The piston joins a ball nut to a press ram and guides both in a tube. Datum: the nut flange's upper face, on the axis.

- Nut: body 40 across, six M6 on a 51 circle at ±45°, ±90°, ±135°. They pass through into the ram, whose face lies at 56. Ram pin: 4 mm, radius 26, at 160°, entering 5 mm.
- Tube: bore 76.5, grooves 12 wide and 84 across their floors, at 0° and 180°. Two keys run there, 12 wide, their feet 33 from the axis, each on two M4 at heights 31 and 47.
- Guide ring: 76.5 x 73.5 x 12.
- Grease: enters at 90°, height 21, with the ram home, and must reach both grooves. The nut's nipple points to 0°, 6 below the datum; its gun coupler needs 9 mm all round.

Loads: 11 kN along the axis, 20 N m, 3.1 kN sideways on the ring. Air must pass. 300 a year.

Thrust hardly loads this piece: under 5 MPa at its weakest section, across the grease channel. What matters is that its seats line up, so I turn it from C45 bar in one piece and mill and drill the rest.

It is 76 across, 0.25 mm clear of the tube all round, so only the guide ring touches the bore. That ring sits in a groove from 5 to 17 mm up, near the nut end and so well away from the ram's front guide.

Two keyways, 12 wide with floors 33 mm from the axis, run the full length. The keys take the torque on their flanks, and the open ends let air pass. A channel 4 wide, at height 21, leads grease round to both keyways.

A pocket in the lower face, 18 wide and 3.5 deep, makes room for the gun's coupler. The six 6.6 mm holes lie clear of the keyways, and a 4 mm hole in the top takes the ram's pin.

CAD program (OpenSCAD, mm):

```openscad
// Piston.

$fn = 96;

EDGE = 0.5;  // lead-in chamfer
CLEAR_6 = 6.6;  // clearance hole
PITCH_4 = 0.7;
PIN_D = 4;
PIN_L = 10;
PIN_ROOM = 1;
PIN_DEPTH = PIN_L / 2 + PIN_ROOM;
TUBE_BORE = 76.5;
GROOVE_W = 12;
NUT_D = 40;
NUT_EDGE = 1;
NUT_CIRCLE = 51;
NUT_BOLTS = [45, 90, 135, 225, 270, 315];
PISTON_D = TUBE_BORE - 0.5;
PISTON_L = 56;
// lets a grease gun's coupler on to the nut's nipple
RELIEF_R = 25;
RELIEF_W = 18;
RELIEF_H = 3.5;
RELIEF_CORNER = 4.5;
BAND_Z = 5;
BAND_W = 12;
BAND_SEAT_D = TUBE_BORE - 3;
// at home it lies under the tube's nipple and leads the grease to both key grooves
CHANNEL_Z = 21;
CHANNEL_W = 4;
CHANNEL_D = 70;
SLIDER_H = 8.5;
SLIDER_Z = 39;
SLIDER_SEAT = 33;
SLIDER_SCREW_PITCH = 16;
SLIDER_THREAD = 7;
RAM_PIN_R = 26;
PISTON_PIN_SIDE = 160;
eps = 0.01;

// A place on a round wall, with its z axis pointing outward.
module radial(r, angle, z) {
    rotate([0, 0, angle]) translate([r, 0, z]) rotate([0, 90, 0]) children();
}

module body() {
    ro = PISTON_D / 2;
    ri = NUT_D / 2;
    rotate_extrude($fn = 240)
        polygon([
            [ri + NUT_EDGE, 0], [ro - EDGE, 0],
            [ro, EDGE], [ro, PISTON_L - EDGE],
            [ro - EDGE, PISTON_L], [ri + EDGE, PISTON_L],
            [ri, PISTON_L - EDGE], [ri, NUT_EDGE]
        ]);
}

// A groove round the outside, from its floor out to the tube's bore.
module ring_groove(d, z, w) {
    rotate_extrude($fn = 240)
        translate([d / 2, z]) square([(TUBE_BORE - d) / 2, w]);
}

// A blind tapped hole from z = 0 down: the thread, the tap drill below it and the drill's point.
module tapped(d, thread, pitch) {
    core = d - pitch;
    depth = thread + 2 * pitch;
    rotate_extrude()
        polygon([
            [0, -depth - 0.18 * core], [core / 2, -depth],
            [core / 2, -thread], [d / 2, -thread],
            [d / 2, eps], [0, eps]
        ]);
}

module relief() {
    translate([RELIEF_R, -RELIEF_W / 2, -eps])
        linear_extrude(RELIEF_H + eps)
            translate([RELIEF_CORNER, RELIEF_CORNER])
                offset(r = RELIEF_CORNER)
                    square([2 * RELIEF_W - 2 * RELIEF_CORNER, RELIEF_W - 2 * RELIEF_CORNER]);
}

difference() {
    body();
    ring_groove(BAND_SEAT_D, BAND_Z, BAND_W);
    ring_groove(CHANNEL_D, CHANNEL_Z - CHANNEL_W / 2, CHANNEL_W);
    relief();

    for (a = NUT_BOLTS)
        rotate([0, 0, a]) translate([NUT_CIRCLE / 2, 0, -eps])
            cylinder(d = CLEAR_6, h = PISTON_L + 2 * eps);

    rotate([0, 0, PISTON_PIN_SIDE]) translate([RAM_PIN_R, 0, PISTON_L - PIN_DEPTH])
        cylinder(d = PIN_D, h = PIN_DEPTH + eps);

    // keyways, which also let the air pass
    for (side = [0, 180])
        radial(SLIDER_SEAT, side, SLIDER_Z) {
            translate([-PISTON_L, -GROOVE_W / 2, 0])
                cube([2 * PISTON_L, GROOVE_W, SLIDER_H]);
            for (x = [-SLIDER_SCREW_PITCH / 2, SLIDER_SCREW_PITCH / 2])
                translate([x, 0, 0]) tapped(4, SLIDER_THREAD, PITCH_4);
        }
}
```
